Inside the upper arm of a harvesting robot, six M4 screws need something to hold on to. The arm is a 25 mm square aluminium tube with a 1.5 mm wall, too thin to thread. Design what goes inside. Forty a year.

Measure from the tube's lower end, along it, and sideways from its middle. All six screws come through one wall: four at 6 and 19 mm, 5 mm either side of the middle, and two on the middle at 45 and 87 mm. Each reaches 5 mm past the wall's inner face.

A rubber grommet at the tube's end stands 1 mm into it. Cables run through the tube and leave 6.4 mm free above the screwed wall. When the shoulder servos stall at 21 N m, each of the four lower screws pulls with up to 450 N. Fitting is blind, from the tube's far end.

One plate with all six threads is far easier to fit blind than six loose nuts: once the first screw has caught, the rest line up.

The plate is 5 mm thick, so the screws use its whole depth and the cables still have 1.4 mm. At 450 N the thread shears over roughly 31 mm², or 14 MPa, which 6061-T6 carries easily. Aluminium also keeps the arm light.

It is 19 mm wide in a 22 mm bore and slides in freely. Its length of 92.5 mm runs from 1.5 to 94 mm, so it starts 0.5 mm clear of the grommet and ends 7 mm past the last screw. The corners are rounded by 2 mm. The outline and holes are laser-cut from sheet and the holes tapped M4, with no bending.

CAD program (build123d, mm):

```python
"""Nut plate. x runs up the tube, whose lower end is at x = 33; z = 0 lies on the screwed wall's inner face."""

from build123d import *

ROOT_SCREWS = [(x, y) for x in (39, 52) for y in (-5, 5)]
SLEEVE_SCREWS = [(78, 0), (120, 0)]
NUT_PLATE_X, NUT_PLATE_W, NUT_PLATE_T = (34.5, 127), 19, 5


def pierce(d, points):
    """Round holes in a sketch."""
    with Locations(*points):
        Circle(d / 2, mode=Mode.SUBTRACT)


with BuildPart() as plate:
    with BuildSketch():
        with Locations((sum(NUT_PLATE_X) / 2, 0)):
            RectangleRounded(NUT_PLATE_X[1] - NUT_PLATE_X[0], NUT_PLATE_W, 2)
        pierce(4, ROOT_SCREWS + SLEEVE_SCREWS)
    extrude(amount=NUT_PLATE_T)

result = plate.part
```
